This carrier holds one microplate, 127.76 x 85.48 mm and 0.3 kg, while it is towed 400 mm over a flat anodised deck and turned by 90°; 150 are needed a year. From the plate's centre, x along its long side: a 6 mm post stands at (-42, -23), in a flanged bush 8 mm across and 8 mm long with a 12 x 1 mm flange, held between a collar 0.2 mm below the deck's surface and a 9 mm washer 8.8 mm above it, whose screw ends at 11.3 mm; a 4 x 12 mm grooved steel pin at (41, 23) must reach 5 mm down into a groove. The plate, 8 to 50 mm high, must stand 13.5 to 15.5 mm above the deck and nothing of the carrier may rise above 21.5 mm, gripper fingers 30 mm wide take the plate by the middle of its long sides, a press bears down with up to 70 N, or 160 N in a fault, and condensate drips on it.

Acetal slides dry on anodising and does not mind water, so the carrier is its own bearing. I mill it from flat bar.

The pocket is 128.3 x 86 mm, about 0.5 mm over the plate, with a 1.5 mm lead-in for a robot's error. Its floor is 13.9 mm above the underside, which clears the post's screw by over 2 mm. The rim is 5 mm high and stands only as two corners and four tabs, and a waist in each long side lets the fingers pass below the plate's edge.

The bush sits 0.2 mm up from the underside, leaving it 0.4 mm of float downward and 0.6 mm upward. The post therefore only tows, and the pressing load goes straight into the deck. The pin is pressed 7 mm deep, and a 2.5 mm hole above it lets it be knocked out. Two crossed channels, 1 mm deep, hold condensate away from the plate.

The part in FreeCAD (millimetres):

```python
"""Nest, in the machine's coordinates: x along the plate's long side, y to the rear, z up.

The plate's centre is at x -91, y -104, and the deck's surface at z 120; the underside is drawn 0.1 above it.
"""

import math
import FreeCAD as App
import Part
from FreeCAD import Vector

FRAME_Z = 108  # underside of the deck
DECK_T = 12
DECK_Z = FRAME_Z + DECK_T
PIVOT = (-133, -127)
PIN_SIDE, PIN_LEAD = 46, 83  # guide pin from the pivot, across the plate's long side and along it
BRANCH_Y = PIVOT[1] + PIN_SIDE
PIN_D = 4
PIN_IN = 7
KNOCK_OUT_D = 2.5  # over the guide pin
NEST_AT, NEST_L, NEST_W, NEST_R = (-91, -104), 140, 97, 12
NEST_Z, NEST_FLOOR, NEST_TOP = DECK_Z + 0.1, 134, 139  # its weight settles it on the deck, where it slides; the deck bears the press's load
POCKET_L, POCKET_W, LEAD_IN = 128.3, 86, 1.5  # ANSI/SLAS 1-2004 microplate footprint
WAIST_W, WAIST_DEEP = 54, 15
BUSH_Z = NEST_Z + 0.2
BUSH_L = 8


def outline(origin, points):
    """A closed wire through (u, v, corner radius), level with the origin."""
    corners = [(origin + Vector(u, v, 0), r) for u, v, r in points]
    bends = []
    for i, (p, r) in enumerate(corners):
        if not r:
            bends.append((p, None, p))
            continue
        back = (corners[i - 1][0] - p).normalize()
        ahead = (corners[(i + 1) % len(corners)][0] - p).normalize()
        half_angle = back.getAngle(ahead) / 2
        reach = r / math.tan(half_angle)
        middle = p + (back + ahead).normalize() * (r / math.sin(half_angle) - r)
        bends.append((p + back * reach, middle, p + ahead * reach))
    edges = []
    for i, (start, middle, end) in enumerate(bends):
        edges.append(Part.LineSegment(bends[i - 1][2], start).toShape())
        if middle is not None:
            edges.append(Part.Arc(start, middle, end).toShape())
    return Part.Wire(edges)


def rectangle(u0, u1, v0, v1, r=0):
    return [(u0, v0, r), (u1, v0, r), (u1, v1, r), (u0, v1, r)]


def centred(u, v, w, h, r=0):
    return rectangle(u - w / 2, u + w / 2, v - h / 2, v + h / 2, r)


def slot(length, width):
    """A round-ended slot about the origin, by its overall length."""
    r = width / 2
    h = length / 2 - r
    return Part.Face(Part.Wire([
        Part.LineSegment(Vector(-h, -r, 0), Vector(h, -r, 0)).toShape(),
        Part.Arc(Vector(h, -r, 0), Vector(h + r, 0, 0), Vector(h, r, 0)).toShape(),
        Part.LineSegment(Vector(h, r, 0), Vector(-h, r, 0)).toShape(),
        Part.Arc(Vector(-h, r, 0), Vector(-h - r, 0, 0), Vector(-h, -r, 0)).toShape(),
    ]))


def slab(origin, points, thickness):
    """Extrudes an outline upwards."""
    return Part.Face(outline(origin, points)).extrude(Vector(0, 0, thickness))


def bore(x, y, z, d, depth):
    """A round hole's volume, upwards from z."""
    return Part.makeCylinder(d / 2, depth, Vector(x, y, z))


GUIDE_PIN = (PIVOT[0] + PIN_LEAD, BRANCH_Y, NEST_Z)

a, b, waist = NEST_L / 2, NEST_W / 2, WAIST_W / 2
quarter = [(waist, b, 12), (a, b, NEST_R), (a, 20, 6), (a - 4, 14, 6)]
half = [(0, b - WAIST_DEEP - 1, 10), *quarter, *((u, -v, r) for u, v, r in quarter[::-1])]
floor, top = Vector(*NEST_AT, NEST_FLOOR), Vector(*NEST_AT, NEST_TOP)

nest = slab(Vector(*NEST_AT, NEST_Z), [*half, *((-u, -v, r) for u, v, r in half)], NEST_TOP - NEST_Z)

# what stands round the plate's pocket: two corners at the rear, four tabs at the front
for u0, u1, v0, v1 in ((-POCKET_L / 2, POCKET_L / 2, -POCKET_W / 2, POCKET_W / 2), (-33, 33, 0, b + 5), (-38, 38, -b - 5, 0), (-a - 5, a + 5, -23, 23),
                       (55, a + 5, -b - 5, -35), (-a - 5, -55, -b - 5, -35)):
    nest = nest.cut(slab(floor, rectangle(u0, u1, v0, v1), NEST_TOP - NEST_FLOOR))
for s in (-1, 1):
    nest = nest.cut(bore(floor.x + s * (POCKET_L / 2 - 1.5), floor.y + POCKET_W / 2 - 1.5, NEST_FLOOR, 7, NEST_TOP - NEST_FLOOR))
lead_in = [outline(top - Vector(0, 0, k), centred(0, 0, POCKET_L + 2 * (LEAD_IN - k), POCKET_W + 2 * (LEAD_IN - k), 2 + LEAD_IN - k)) for k in (LEAD_IN, 0)]
nest = nest.cut(Part.makeLoft(lead_in, True, True))

for angle in (-28, 28):  # crossed channels, closed at their ends, for condensate
    channel = slot(64, 12).extrude(Vector(0, 0, -1))
    channel.Placement = App.Placement(floor, App.Rotation(Vector(0, 0, 1), angle))
    nest = nest.cut(channel)

nest = nest.cut(bore(*PIVOT, BUSH_Z, 8, BUSH_L))
nest = nest.cut(bore(*PIVOT, NEST_Z, 12.5, BUSH_Z + 1 - NEST_Z))
nest = nest.cut(bore(*PIVOT, BUSH_Z + BUSH_L, 10, NEST_TOP - BUSH_Z - BUSH_L))
nest = nest.cut(bore(*GUIDE_PIN, PIN_D, PIN_IN))
nest = nest.cut(bore(*GUIDE_PIN, KNOCK_OUT_D, NEST_FLOOR - NEST_Z))

result = nest.removeSplitter()
Part.show(result)
```
